The dark face of a toy robot. Two green LEDs must glow through it while the board behind stays hidden.

Datum: the ear axis at mid-width; x sideways, y up, z forward.
- Opening in a curved ABS face 1.5 thick, half outline (x, y): (0, -3.5), (2.9, -3.5), (3.9, -6.7), (9, -5), (12, 0.5), (11.6, 6), (7.8, 11.4), (3.4, 12.8), (3.4, 11.4), (0, 11.4); outer corners rounded 4 to 7. It closes 3° toward the front; sizes hold at z = 15.
- Face surface at mid-width: z = 18.5 at y = 0, 15.1 at y = 11.
- Two 2.0 pegs behind the face at (±5, -7.8), ending at z = 13.4.
- Four 3 mm posts from behind: (±5.6, 9.7) to z = 10.5; (±6.5, -4.6) to z = 13.0.
- LED tips: (±5.5, 2.5), z = 6.2.
- Loads: a pressing thumb; 850 mm drops.
- 200,000 a year.

Light has to pass and a thumb must not push the piece in, so I choose smoked polycarbonate: translucent, tough, and it bonds to ABS with solvent. It is injection moulded in a polished cavity.

The visor fills the opening from behind, with an outline about 0.2 mm smaller all round. Its front follows the face but lies 0.4 mm below it, so the frame takes the scratches. The back lies 2.7 mm under the face surface, which makes the window 2.3 mm thick.

Two tabs reach down behind the face wall, with holes for the pegs that widen from 2.2 mm in front to 2.3 mm at the back. They carry the bond where nobody sees it, and they stop the visor from coming out forward.

Against a push, four pads stand on the back in line with the posts. Each ends in a flat land 2 mm across, 0.1 mm clear of its post. On the bare curved back, the posts would meet a slope and slide.

The part in build123d (millimetres):

```python
"""Visor."""

import math
from bisect import bisect
from functools import cache
from itertools import accumulate
from build123d import *

WALL = 1.5
DRAFT = 1.0
SHUT_OFF = 3
FRONT = 0
PEG_D = 2.0
SLIP = 0.1
FACE = tuple((z, -17, 17, f, f, n, n) for z, f, n in ((-14, 18.6, 2.1), (-6, 18.1, 2.2), (0, 18.5, 2.4), (6, 17.6, 2.4), (11, 15.1, 2.5), (15, 11.2, 2.6), (17, 8, 2.6)))
WINDOW = ((0, -3.5), (2.9, -3.5, 0.5), (3.9, -6.7, 0.5), (9, -5, 4), (12, 0.5, 7), (11.6, 6, 6), (7.8, 11.4, 6), (3.4, 12.8, 0.4), (3.4, 11.4, 0.4), (0, 11.4))
VISOR_PEGS, VISOR_SUNK, VISOR_T = ((-5, -7.8), (5, -7.8)), 0.4, 1.2
VISOR_POSTS = tuple(((s * x, y), z) for x, y, z in ((5.6, 9.7, 10.6), (6.5, -4.6, 13.1)) for s in (1, -1))
VISOR_LAND_D = 2


def tan(degrees):
    return math.tan(math.radians(degrees))


def both_sides(half):
    """A symmetric outline from its right half, which starts and ends on the middle line; an end that makes no corner there is dropped."""
    start, end = ([point] if point[1] != beside[1] else [] for point, beside in (half[:2], half[:-3:-1]))
    return (*start, *half[1:-1], *end, *((-p[0], *p[1:]) for p in half[-2:0:-1]))


def rect(x0, x1, y0, y1, r=0):
    return (x0, y0, r), (x1, y0, r), (x1, y1, r), (x0, y1, r)


def outline(corners, grow=0.0, on_axis=False):
    """A face through corners (x, y, radius), grown all round."""
    spots, count = [Vector(c[0], c[1]) for c in corners], len(corners)
    hand = math.copysign(1, sum(spots[k - 1].cross(spots[k]).Z for k in range(count)))
    ends = []
    for k, corner in enumerate(corners):
        a, b = (spots[k] - spots[k - 1]).normalized(), (spots[(k + 1) % count] - spots[k]).normalized()
        turn = a.cross(b).Z
        grow_a, grow_b = (0 if on_axis and k == edge else grow for edge in (0, count - 1))
        spot = spots[k] + (a * grow_b - b * grow_a) * (hand / turn)
        radius = max(corner[2] + grow * math.copysign(1, turn * hand), 0.2) if len(corner) > 2 and corner[2] else 0
        half = math.acos(a.dot(b)) / 2
        ends.append((spot - a * radius * math.tan(half), spot + (b - a).normalized() * radius * (1 / math.cos(half) - 1), spot + b * radius * math.tan(half), radius))
    edges = []
    for k, (start, middle, end, radius) in enumerate(ends):
        edges.append(Edge.make_line(ends[k - 1][2], start))
        if radius:
            edges.append(Edge.make_three_point_arc(start, middle, end))
    return Face(Wire(edges))


def prism(corners, top, bottom=-1.0, grow=0.0, draft=DRAFT, true_at=0.0):
    """An outline drawn along Z with draft: it narrows upward, and has its sizes at the height true_at."""
    return Solid.make_loft([Pos(0, 0, z) * outline(corners, grow - (z - true_at) * tan(draft)).outer_wire() for z in (bottom, top)], ruled=True)


def rod(at, d, start, end, draft=0.0):
    """A round along Z, d across at start, that narrows toward end by its draft."""
    plane = Plane((at[0], at[1], start), x_dir=(0.6, 0.8, 0), z_dir=(0, 0, end - start))
    if not draft:
        return Solid.make_cylinder(d / 2, abs(end - start), plane)
    return Solid.make_cone(d / 2, d / 2 - abs(end - start) * tan(draft), abs(end - start), plane)


def eased(rows, count):
    """Rows at even steps, on curves that pass through the given ones and never overshoot them."""
    steps = [math.hypot(b[0] - a[0], max(abs(v - u) for u, v in zip(a[1:5], b[1:5]))) for a, b in zip(rows, rows[1:])]
    rates = [[(v - u) / h for u, v in zip(a, b)] for a, b, h in zip(rows, rows[1:], steps)]
    slopes = [rates[0], *([2 * p * q / (p + q) if p * q > 0 else 0 for p, q in zip(a, b)] for a, b in zip(rates, rates[1:])), rates[-1]]
    run, out = [0, *accumulate(steps)], []
    for i in range(count):
        s = i * run[-1] / (count - 1)
        k = min(bisect(run, s), len(steps)) - 1
        t, h = (s - run[k]) / steps[k], steps[k]
        out.append([(1 + 2 * t) * (1 - t) ** 2 * a + t * (1 - t) ** 2 * h * p + t * t * (3 - 2 * t) * b + t * t * (t - 1) * h * q
                    for a, b, p, q in zip(rows[k], rows[k + 1], slopes[k], slopes[k + 1])])
    return out


def inset(rows, wall):
    """The rows of the room that lies a wall inside; a negative wall gives a layer outside."""
    fine, way, out = eased(rows, 400), math.copysign(1, wall), []
    low, high = rows[0][0] + max(wall, 0), rows[-1][0] - max(wall, 0)
    for row in [[low, *fine[0][1:]], *(r for r in fine[::10] if low + 0.2 < r[0] < high - 0.2), [high, *fine[-1][1:]]]:
        near = [(r, math.sqrt(max(wall ** 2 - (r[0] - row[0]) ** 2, 0))) for r in fine if abs(r[0] - row[0]) <= abs(wall) + 1e-9]
        moved = [side * way * min(side * way * r[i] - reach for r, reach in near) for i, side in ((1, -1), (2, 1), (3, 1), (4, 1))]
        out.append((row[0], *moved, *min(fine, key=lambda r: abs(r[0] - row[0]))[5:]))
    return out


@cache
def body(rows, side, wall=0.0):
    """One side of a smooth body, lofted along Y through arches that stand on the XY plane; fullness 2 is an ellipse, 5 nearly square."""
    count = 2 if len(rows) == 2 else 2 * len(rows)
    stations, sink, arches = eased(inset(rows, wall) if wall else rows, count), 0.3 + 0.1 * wall, []
    for k, (y, x0, x1, *rest) in enumerate(stations):
        high, full = rest[side], (8 * 2 ** (-1 / rest[2 + side]) - 4) / 3
        lean, flat, middle = full * high * tan(1.5 * DRAFT), full * (x1 - x0) / 2, (x0 + x1) / 2
        tilt = tan(0.7 * DRAFT) * (1 - 2 * k / (count - 1))  # draft on the end faces
        poles = [Vector(x, y + z * tilt, z) for x, z in ((x0, -sink), (x0 + lean, full * high), (middle - flat, high), (middle + flat, high), (x1 - lean, full * high), (x1, -sink))]
        arches.append(Wire([Edge.make_bspline(poles, [0, 0, 0, 0, 0.5, 0.5, 1, 1, 1, 1], 3), Edge.make_line(poles[-1], poles[0])]))
    return Solid.make_loft(arches, ruled=count == 2)


def moulded(skin, core, pegs=()):
    """The piece that a form gives."""
    with BuildPart() as piece:
        add(skin)
        add(core, mode=Mode.SUBTRACT)
        add(Solid.make_box(400, 400, 50, Plane((-200, -200, -50))), mode=Mode.SUBTRACT)
        if pegs:
            add(list(pegs))
    return piece.part


@cache
def visor_form():
    with BuildPart() as skin:
        add(body(FACE, FRONT, VISOR_SUNK) & prism(both_sides(WINDOW), 24, 8, -0.2, true_at=15))
        tabs = [prism(rect(x - 2.1, x + 2.1, y - 1.9, y + 4, 1), 24, 7, true_at=15) for x, y in VISOR_PEGS]
        add([body(FACE, FRONT, WALL + 0.05) & tab for tab in tabs])
    with BuildPart() as core:
        add(body(FACE, FRONT, WALL + VISOR_T))
        add([rod(at, VISOR_LAND_D, land, 20, -DRAFT) for at, land in VISOR_POSTS], mode=Mode.SUBTRACT)
        add([rod(at, PEG_D + SLIP, 16.6, 10, -SHUT_OFF) for at in VISOR_PEGS])
    return skin.part, core.part, []


result = moulded(*visor_form())
```
